A gloss black U runs across a reception robot's white belly and up both flanks to the arms. It is trim, but visitors see it close up.

- It lies in a recess 2.2 mm deep in the front shell, with 0.2 mm of that for tape. As (distance from the middle, height), the recess's lower edge runs through (0, 382), (62, 396), (99, 430) and (114, 497), and its upper edge through (0, 468), (48, 480), (81, 521), (108, 600), (141, 760) and (156, 853). From height 497 to 853 the recess takes in the whole flank, back to the side seam.
- Two screws come from inside the shell at x ±48, height 432; their seats lie 105 mm ahead of the side seam.
- Between heights 436 and 497 the shell's lip bounds it, from 68 to 35 mm ahead of the seam.
- Clear an 82 mm shoulder opening at height 800.
- 1,000 a year, with no paint.

Gloss without paint means black ABS from a polished mould.

Length sets the thickness. From the middle to the end of a leg the plastic flows 500 mm or more. At 2 mm, flush with the skin, that is 250 times the wall; at 3 mm it is about 170. So the band is 3 mm thick and stands 1 mm proud of the shell.

The outline stays 0.15 mm inside the recess, except where draft widens the gap: to nearly 0.6 mm at the U's lower corners and at the front of the top ends, and to less than 0.5 mm along the upper edge. Where the lower edge grazes the flank it has 0.6 degrees of draft, so that it leaves the mould. The top ends of the legs have the same 0.6 degrees, and so has the upper edge where it climbs the flanks; across the belly its draft fades to none at the middle, where the edge is only 3 mm deep. Along the pull the upper edge is more than 6 mm deep from height 600 up, and the top ends about 38 mm, so without draft their gloss would scuff. The upper edge's draft starts further forward lower down, as the belly does, which keeps the gap there small. Under the shell's lip the band is cut off blunt, because following the curve there would leave a thin, sharp edge.

Two bosses on the back, cored for 2.9 mm screws, place the band. The long legs have no screws and rely on the tape.

CAD program (CadQuery, mm):

```python
"""Front band."""

import math
import cadquery as cq

Y = cq.Vector(0, 1, 0)
LEFT, RIGHT = SIDES = (1, -1)  # the robot's left is +x
THROUGH = 500
WALL = 3
DRAFT, BOSS_DRAFT = 1.5, 0.6
SEAM = 0.15  # each rim stands back from the parting by this
FIT = 0.3
BOSS_D, PILOT_D, PILOT_DEPTH = 6.2, 2.3, 9  # for 2.9 thread-forming screws
BODY_ROWS = [(45, 230, 230, 230, 2.2), (100, 227, 227, 227, 2.2), (156, 219, 218, 218, 2.2), (205, 208, 206, 205, 2.2), (254, 191, 187, 183, 2.2),
             (312, 162, 160, 150, 2.2), (371, 135, 135, 121, 2.2), (429, 122, 123, 108, 2.25), (500, 118, 120, 104, 2.35), (575, 122, 121, 104, 2.45),
             (650, 131, 121, 104, 2.55), (720, 142, 117, 103, 2.7), (780, 153, 111, 100, 2.8), (825, 159, 104, 94, 2.85), (855, 159, 97, 87, 2.85),
             (880, 151, 86, 77, 2.8), (901, 133, 71, 64, 2.7), (916, 103, 55, 51, 2.5), (924, 70, 45, 44, 2.3), (930, 46, 39, 39, 2.1), (936, 32, 32, 32, 2)]
BACK_FULLNESS_SHARE = 0.5  # the back grows fuller toward the shoulders by this share of the front
BASE_R, BASE_FULLNESS = BODY_ROWS[0][1], BODY_ROWS[0][4]
SLOT_Z = 203
PANEL = 2
BAND_PROUD = 1  # the long U band is this much thicker, so that it fills
BIB_EDGE = [(0, 468), (25, 470), (48, 480), (68, 500), (81, 521), (96, 560), (108, 600), (125, 678), (141, 760), (156, 853)]
BAND_EDGE = [(0, 382), (36, 386), (62, 396), (84, 411), (99, 430), (108, 452), (112, 473), (114, 497)]
BAND_FLANK_Y = 30
BIB_FLANK = (20, 0.17)  # the upper edge's draft starts this far ahead of the seam at the top ends, and this much further for each mm below them
BAND_TRIM = [(-68, 436), (-60, 450), (-46, 470), (-38, 485), (-35, BAND_EDGE[-1][1] + FIT)]  # y, z: under the shell's lip the front band ends blunt
HUB_D = 80
MOVING_GAP = 1
SHOULDER_Z = 800
BAND_SCREWS = [(48, 432, -105)]  # x, z, y in front


def faired(rows, gaps):
    """A curve of even curvature through rows that lie these gaps apart: gives the row at any distance, and the rows' own distances."""
    rates = [[(q - p) / h for p, q in zip(a, b)] for a, b, h in zip(rows, rows[1:], gaps)]
    slopes = [*rates, rates[-1]]
    for _ in range(30):
        for k in range(len(rows)):
            near = [(j, min(j, k)) for j in (k - 1, k + 1) if 0 <= j < len(rows)]
            slopes[k] = [sum((3 * rates[g][i] - slopes[j][i]) / gaps[g] for j, g in near) / sum(2 / gaps[g] for _, g in near) for i in range(len(rows[0]))]
    run = [0]
    for gap in gaps:
        run.append(run[-1] + gap)

    def row(s):
        k = min(max(sum(r <= s for r in run) - 1, 0), len(gaps) - 1)
        h, t = gaps[k], (s - run[k]) / gaps[k]
        return [(1 + 2 * t) * (1 - t) ** 2 * a + t * (1 - t) ** 2 * h * p + t * t * (3 - 2 * t) * b + t * t * (t - 1) * h * q
                for a, b, p, q in zip(rows[k], rows[k + 1], slopes[k], slopes[k + 1])]
    return row, run


def sculpt(rows, depth, draft, around):
    """A loft along z through rows (z, x0, x1, size to -y and to +y, fullness to -y and to +y), this depth under their surface, with draft at the parting y = 0."""
    row, run = faired(rows, [math.hypot(b[0] - a[0], (b[2] - b[1] - a[2] + a[1]) / 2) for a, b in zip(rows, rows[1:])])

    def point(s, turn, side):
        z, x0, x1, *halves = row(s)
        size, n = halves[side > 0::2]
        r = side * (abs(math.cos(turn)) ** n + abs(math.sin(turn)) ** n) ** (-1 / n)
        return cq.Vector((x0 + x1 + (x1 - x0) * r * math.cos(turn)) / 2, size * r * math.sin(turn), z)

    def sunk(s, turn, side):
        p = point(s, turn, side)
        out = (point(s, turn + 0.001, side) - point(s, turn - 0.001, side)).cross(point(s + 0.1, turn, side) - point(s - 0.1, turn, side))
        return p - out.normalized() * (depth + taper(abs(p.y), draft) * math.exp(-abs(p.y) / 30))

    sections = []
    for s in sorted([*run, *((a + b) / 2 for a, b in zip(run, run[1:]))]):
        halves = [[sunk(s, math.pi * k / around, side) for k in range(around + 1)] for side in SIDES]
        halves[1][0], halves[1][-1] = halves[0][-1], halves[0][0]
        if s in (0, run[-1]):
            halves = [[cq.Vector(p.x, p.y, halves[0][0].z) for p in half] for half in halves]
        sections.append(cq.Wire.assembleEdges([cq.Edge.makeSpline(half, parameters=list(range(around + 1))) for half in halves]))
    return cq.Workplane(obj=cq.Solid.makeLoft(sections))


def body_skin(depth=0):
    return sculpt([(z, -a, a, front, back, n, BASE_FULLNESS + (n - BASE_FULLNESS) * BACK_FULLNESS_SHARE) for z, a, front, back, n in BODY_ROWS], depth, DRAFT, 20)


def taper(length, angle=DRAFT):
    return length * math.tan(math.radians(angle))


def peg(at, way, d, length, draft):
    """A pin from a point along a direction; with draft it grows on its way."""
    return cq.Solid.makeCone(d / 2, d / 2 + taper(length, draft), length, at, way)


def pilot(seat, way, depth=PILOT_DEPTH):
    """The cored hole of a screw boss."""
    return peg(seat - way, way, PILOT_D + 0.1, depth + 1, -BOSS_DRAFT)


def u_curve(half, outward, longer):
    """A panel's U-shaped edge from its right half, moved outward, and made longer at its ends."""
    curve = cq.Edge.makeSpline([cq.Vector(-x, 0, z) for x, z in half[:0:-1]] + [cq.Vector(x, 0, z) for x, z in half])
    points = []
    for k in range(41):
        along = curve.tangentAt(k / 40)
        points.append(curve.positionAt(k / 40) + Y.cross(along) * outward + along * {0: -longer, 40: longer}.get(k, 0))
    return cq.Edge.makeSpline(points)


def band_edges(grow, narrower=1.0, ahead=0.0, draft=0.0):
    """The U band: from its lower edge on it takes in the whole flank, up to the arm's root. With draft, its upper edge and top ends draw in on the way ahead."""
    (start, slope), top = BIB_FLANK, BIB_EDGE[-1][1]
    upper = [(x and x + taper(ahead - start - slope * (top - z), draft), z) for x, z in BIB_EDGE]  # its middle stays on x = 0
    curves = [u_curve(upper, -grow, grow - taper(ahead, draft)), u_curve([(x * narrower, z) for x, z in BAND_EDGE], grow, -grow)]
    flanks = []
    for s, a, b in [(RIGHT, *(c.startPoint() for c in curves)), (LEFT, *(c.endPoint() for c in curves))]:
        path = [a, cq.Vector(s * BASE_R, 0, a.z), cq.Vector(s * BASE_R, 0, b.z), b]
        flanks += [cq.Edge.makeLine(p, q) for p, q in zip(path, path[1:])]
    return [*curves, *flanks]


def drafted_band_prism(grow):
    """The band itself: its edges have draft where they graze the flank, and so have its top ends."""
    levels = [(y, 1 - taper(y - BAND_FLANK_Y, BOSS_DRAFT) / BAND_EDGE[-3][0]) for y in (-WALL, BASE_R)]
    return cq.Solid.makeLoft([cq.Wire.assembleEdges(band_edges(grow, narrower, y, BOSS_DRAFT)).moved(cq.Location(cq.Vector(0, -y, 0)))
                              for y, narrower in levels], True)


def panel_seats(screws):
    """Where the panels' bosses stand on a body shell."""
    return [cq.Vector(s * x, y, z) for x, z, y in screws for s in SIDES]


def body_half():
    return (cq.Workplane("XY").box(2 * THROUGH, THROUGH, 2 * THROUGH, centered=(True, False, False))
            .translate((0, -THROUGH - SEAM, SLOT_Z)))


def shoulder_opening():
    return (cq.Workplane("YZ").center(0, SHOULDER_Z)
            .circle(HUB_D / 2 + MOVING_GAP).extrude(BASE_R, both=True))


def panel(prism, screws, proud=0):
    """A piece of the body's skin, with screw bosses on its back."""
    seats = panel_seats(screws)
    room = body_skin(PANEL)
    for seat in seats:
        room = room.cut(peg(seat, -Y, BOSS_D, 20, BOSS_DRAFT))
    skin = (body_skin(-proud)
            .intersect(body_half())
            .intersect(prism(-SEAM))
            .cut(room)
            .cut(shoulder_opening()))
    for seat in seats:
        skin = skin.cut(pilot(seat, -Y))
    return skin


trim = (cq.Workplane("YZ")
        .polyline([*BAND_TRIM[::-1], (WALL, BAND_TRIM[0][1]), (WALL, BAND_TRIM[-1][1] + FIT)]).close()
        .extrude(BASE_R, both=True))
band = panel(drafted_band_prism, BAND_SCREWS, BAND_PROUD).cut(trim)

result = band
```
